In a small camera gimbal, this link hangs from the yaw motor and holds the roll motor. Both motors are 23 mm across and 12 long, with hollow shafts and three M2 threads on a 14 mm circle.

Take the yaw motor's lower end face as height zero and its vertical axis as the other datum. The roll axis runs fore and aft, 31.1 mm down. The roll motor's rear face is 26.4 mm behind the yaw axis, and the motor lies ahead of it. One screw is at the front on the yaw motor, and at the bottom on the roll motor.

Thin leads come down the yaw shaft and enter the roll shaft from behind. Two 4.2 mm stop pins are needed: one pointing up, 14.5 mm left of the yaw axis as seen looking forward, and one pointing forward, 14.5 mm below the roll axis. Yoke and camera head weigh 4.1 N at 3.5 g, 40 mm ahead of the roll motor's mount. We need 300 yearly.

Two flat faces at right angles, lightly loaded, suit a bent strip better than a milled bracket. It is laser-cut from 1.9 mm 5052-H32, which bends without cracking at a 2 mm inside radius.

The strip is 22 mm wide and ends in 23 mm rounds that match the motors. Two 45° bends in place of one square bend leave a slanting stretch between the seats.

That slope solves the leads' way. They leave the yaw shaft below the upper seat, pass out through a 5.5 mm hole in the slope, and turn into the roll shaft from behind. Each seat has the same 5.5 mm hole, and three of 2.2 mm for the screws.

At the narrowest section, 16.5 mm beside the slope's hole, the full 40 mm lever gives 4.1 × 40 / 9.9 = 17 MPa, which is low for this alloy.

Each stop pin sits in a 12 mm round ear with a 4.2 mm hole, where a self-clinching pin is pressed in. Such a pin needs about 6 mm from the hole's centre to the edge, which these ears give. A 9 mm ear would leave 4.5 mm, so that it would bulge and the pin hold poorly. The left ear reaches 20.5 mm from the yaw axis, into the way of the anti-drop pin that hangs beside the yaw motor. The link is therefore turned by 30°, with this ear to the rear, while that pin is put in from below.

The part in CadQuery (millimetres):

```python
"""Yaw link. From under the yaw motor to behind the roll motor; the z axis is the yaw axis.
The yaw motor's lower end face, the brief's height zero, lies at z = 75.1; -y is forward and +x is left."""

from math import radians, tan
import cadquery as cq

M2_CLEAR = 2.2
DECK_Z = 99
HEAD_Z = 44
LINK_T, LINK_BEND_R = 1.9, 2
DAMPER_H = 10
YAW_PLATE_Z = DECK_Z - DAMPER_H - LINK_T
GM_D = 23
GM_L = 12
GM_PCD = 14
YAW_LINK_Z = YAW_PLATE_Z - GM_L - LINK_T
YOKE_BACK = 12.5
YAW_LINK_BACK = YOKE_BACK + LINK_T + GM_L
YAW_LINK_W, YAW_LINK_CHAMFER, LINK_PORT = 22, 12, 5.5
STOP_R, STOP_D, STOP_EAR_D = 14.5, 4.2, 12  # self-clinching standoffs as stop pins; they need 6 from the hole's centre to the edge


def bent_strip(inner):
    """A link's strip: its inner face runs through the corners, with two bends of 45 degrees, its metal lies outside."""
    (back, foot), (_, bend_z), (bend_y, top), (front, _) = inner
    shift = LINK_T * tan(radians(22.5))
    outer = [(back + LINK_T, foot), (back + LINK_T, bend_z + shift), (bend_y + shift, top + LINK_T), (front, top + LINK_T)]
    strip = cq.Workplane("YZ").polyline(inner + outer[::-1]).close().extrude(YAW_LINK_W / 2, both=True)
    for corners, radius in ((inner, LINK_BEND_R), (outer, LINK_BEND_R + LINK_T)):
        for y, z in corners[1:-1]:
            strip = strip.edges(cq.selectors.NearestToPointSelector((0, y, z))).fillet(radius)
    return strip


def motor_seat(link, plane, diameter, screw_hole=M2_CLEAR):
    """The link with a round end, with three screw holes and a cable hole."""
    seat = cq.Workplane(plane)
    link = link.union(seat.circle(diameter / 2).extrude(LINK_T))
    link = link.cut(seat.circle(LINK_PORT / 2).extrude(LINK_T))
    return link.cut(seat.polarArray(GM_PCD / 2, 0, 360, 3).circle(screw_hole / 2).extrude(LINK_T))


def stop_ear(link, place):
    """The link with an ear with a stop pin's hole; the place is the pin's flush end."""
    link = link.union(place.circle(STOP_EAR_D / 2).extrude(LINK_T))
    return link.cut(place.circle(STOP_D / 2).extrude(LINK_T))


YAW_PIN_PLACE = cq.Workplane("XY", origin=(STOP_R, 0, YAW_LINK_Z))
ROLL_PIN_PLACE = cq.Workplane("XZ", origin=(0, YAW_LINK_BACK + LINK_T, HEAD_Z - STOP_R))
YAW_LINK_CORNERS = [(YAW_LINK_BACK, HEAD_Z), (YAW_LINK_BACK, YAW_LINK_Z - YAW_LINK_CHAMFER), (YAW_LINK_BACK - YAW_LINK_CHAMFER, YAW_LINK_Z), (0, YAW_LINK_Z)]
YAW_LINK_PORT = cq.Plane((0, YAW_LINK_BACK - YAW_LINK_CHAMFER / 2, YAW_LINK_Z - YAW_LINK_CHAMFER / 2), (1, 0, 0), (0, 1, 1))

link = bent_strip(YAW_LINK_CORNERS)
link = motor_seat(link, cq.Plane((0, 0, YAW_LINK_Z), (0, -1, 0), (0, 0, 1)), GM_D)
link = motor_seat(link, cq.Plane((0, YAW_LINK_BACK, HEAD_Z), (0, 0, -1), (0, 1, 0)), GM_D)
link = stop_ear(link, YAW_PIN_PLACE)
link = stop_ear(link, ROLL_PIN_PLACE)
link = link.cut(cq.Workplane(YAW_LINK_PORT).circle(LINK_PORT / 2).extrude(1.5 * LINK_T, both=True))

result = link
```
